- Job: one of two uprights that halt round-edged steel frames at a set depth in a rack, and centre them.
- Datum, mm: x and y from the centre of a seated frame, y towards the rear; z from the rack's base.
- Frames: radius 114 where they touch, 1.2 thick, thirteen seats from z 12.6 to 126.6.
- Side wall: its ribs end in a plane at x 99.2, mirrored for the other upright. Two M3 screws come through it at y 66.82, z 30.5 and 110.5, and reach 4.8 past that plane.
- Room: z 0 to 152, as racks stack.
- Load: 18 N from the frames, towards their common centre line's outside, if the rack tips rear down.
- Cleanroom air, neutral washing, 80 °C oven.
- 3,000 a year.

A load of 18 N needs little strength, so the contact point and the thread set the section. Stock 6063-T6 bar, 8 x 5 mm, is sawn to 134 mm. It covers z 3.5 to 137.5, past the lowest and highest frames.

The two inner edges are rounded R2, so a frame meets a smooth curve instead of a corner. With the bar against the ribs, the front edge's centre lies at x 96.2, y 64.82. That is 116 mm from the frame's centre: 114 plus 2, as contact requires. Rounding both edges lets the bar go on either way round.

The 5 mm thickness gives each M3 screw about 4.8 mm of thread, 1.6 diameters, without the tip standing out. The holes are 80 mm apart and symmetrical, so one bar serves both sides.

The model, in CadQuery:

```python
"""Stop bar. The origin is the bar's own centre; +X points from the ribs towards the frames, Z up."""

import cadquery as cq

M3 = 3
STOP_T, STOP_W, STOP_L, STOP_R = 5, 8, 134, 2
STOP_SCREW_ZS = (-40, 40)

result = (
    cq.Workplane("XY")
    .box(STOP_T, STOP_W, STOP_L)
    .edges("|Z and >X")
    .fillet(STOP_R)
    .cut(
        cq.Workplane("YZ")
        .pushPoints([(0, z) for z in STOP_SCREW_ZS])
        .circle(M3 / 2)
        .extrude(STOP_T, both=True)
    )
)
```
